This part encloses a small 12 V motor, returns the flux of its two magnets and carries the shaft's rear bearing.

Take z = 0 as its mounting face, on the motor's axis. It seats on two faced lands of the gearbox, round M4 screws at (-26, -29.5) and (26, 29.5). Two 3 mm dowels stand at (-28.7, -19.3) and (28, 20.8). Between the lands a gasket seals a face that reaches radius 34 round an opening of radius 29.5.

The magnets are ferrite arcs of 135 degrees, 22.5 mm inner and 27.95 mm outer radius, from z = 9.8 to 53.8, glued in. The rear bearing is a self-aligning ball-shaped bush, 14 mm across, centred at z = 70 and pressed home by a spring that grips a 14 mm bore. Stall torque is 0.75 N m.

It is exposed to splash and salt. Keep within 90 mm of length. We need 200,000 a year.

The wall has to be magnetic and closed at the back, so this is a deep-drawn cup in DC01 steel, painted black outside.

The inside is 56 mm across, which leaves 0.05 mm for glue behind the magnets. The 2 mm wall is too thin for the flux on its own. At about 0.3 T over 2,300 mm² each magnet gives 0.7 mWb, half of it to each side; through 2 mm by 58 mm of wall that would take 3 T, and the steel saturates near 2 T. The cup alone would return only about two thirds of the flux, and the motor would lose torque with the rest. So a ring of the same steel, 2 mm thick, is pressed over it from z = 5 to 56, clear of the bends at both ends. That brings the steel down to about 1.6 T, clears the screws' washers by 2.8 mm and adds 0.16 kg. The ring goes on before the inside is sized, because its grip would take some of the 0.05 mm for glue, and before painting, so that the paint closes the joint to salt. Flange, cup and a domed pocket for the bush come from the same blank, 79 mm long overall. The corner at the closed end has a 5 mm inner radius, so that the sheet draws without tearing.

The holes come last, because drawing would move them. Screw holes are 4.6 mm. The dowel holes are reamed to 3.04 mm from the bush's pocket, since they set the shaft's alignment. The dowels aren't symmetrical: turned half round, the can misses them by over 1.5 mm and can't be fitted wrongly.

The model, in CadQuery:

```python
"""Can."""

import math
import cadquery as cq


def polar(centre, r, angle):
    return centre[0] + r * math.cos(math.radians(angle)), centre[1] + r * math.sin(math.radians(angle))


FLANGE_R = 34
EAR_R = 7
EARS = [(-26, 29.5), (26, -29.5)]  # x and -y of the can's screws; the dowels are given the same way
DOWELS = [(-28.7, 19.3), (28, -20.8)]
DOWEL_D = 3
SCREW_HOLE = 4.6
CAN_D = 60
CAN_T = 2
CAN_L = 64
REAR_BUSH, REAR_Z = (8, 14, 9), 70  # bore, sphere, length; it aligns itself in the can's pocket
POCKET_END = REAR_Z + REAR_BUSH[1] / 2 + CAN_T
JOURNAL_PLAY = 0.04
RING_T, RING_Z = 2, (5, 56)  # steel ring pressed over the cup, for the flux that the wall can't carry


def outline(corners):
    points = [c[:2] for c in corners]
    sketch = cq.Sketch().polygon(points + points[:1])
    for x, y, *r in corners:
        if r:
            sketch = sketch.reset().vertices(cq.selectors.NearestToPointSelector((x, y, 0))).fillet(r[0])
    return sketch.reset()


def turned(profile):
    """A body of revolution from points (r, along) or (r, along, corner radius)."""
    return cq.Workplane("XZ").placeSketch(outline(profile)).revolve(360, (0, 0, 0), (0, 1, 0))


def flange_outline(ears):
    turn = math.degrees(math.atan2(ears[0][1], ears[0][0]))
    open_by = math.degrees(math.acos((FLANGE_R - EAR_R) / math.hypot(*ears[0])))
    sketch = cq.Workplane("XY").moveTo(*polar((0, 0), FLANGE_R, turn - open_by))
    for ear in ears:
        turn = math.degrees(math.atan2(ear[1], ear[0]))
        sketch = (
            sketch.lineTo(*polar(ear, EAR_R, turn - open_by))
            .threePointArc(polar(ear, EAR_R, turn), polar(ear, EAR_R, turn + open_by))
            .lineTo(*polar((0, 0), FLANGE_R, turn + open_by))
            .threePointArc(polar((0, 0), FLANGE_R, turn + 90), polar((0, 0), FLANGE_R, turn + 180 - open_by))
        )
    return sketch.close()


def on_can(points):
    """Points given as (x, -y), turned into the can's own (x, y)."""
    return [(x, -z) for x, z in points]


def can_faces(reach):
    """The can's inner and outer face as (r, z, radius), from a flange of that radius to the axis."""
    r, pocket, t = CAN_D / 2, REAR_BUSH[1] / 2, CAN_T
    inner = [(reach, 0), (r - t, 0, 2 * t), (r - t, CAN_L - t, 5), (pocket, CAN_L - t, 1.5 + t), (pocket, POCKET_END - t, pocket - 0.05), (0, POCKET_END - t)]
    outer = [(reach, t), (r, t, t), (r, CAN_L, 5 + t), (pocket + t, CAN_L, 1.5), (pocket + t, POCKET_END, pocket + t - 0.05), (0, POCKET_END)]
    return inner, outer


inner, outer = can_faces(50)
can = (
    flange_outline(on_can(EARS))
    .pushPoints(on_can(EARS))
    .circle(SCREW_HOLE / 2)
    .pushPoints(on_can(DOWELS))
    .circle((DOWEL_D + JOURNAL_PLAY) / 2)
    .extrude(POCKET_END + 1)
    .intersect(turned(inner + outer[::-1]))
)

r, (z0, z1) = CAN_D / 2, RING_Z
ring = turned([(r, z0), (r + RING_T, z0), (r + RING_T, z1), (r, z1)])

result = can.union(ring)  # drawn as one, as they're fitted
```
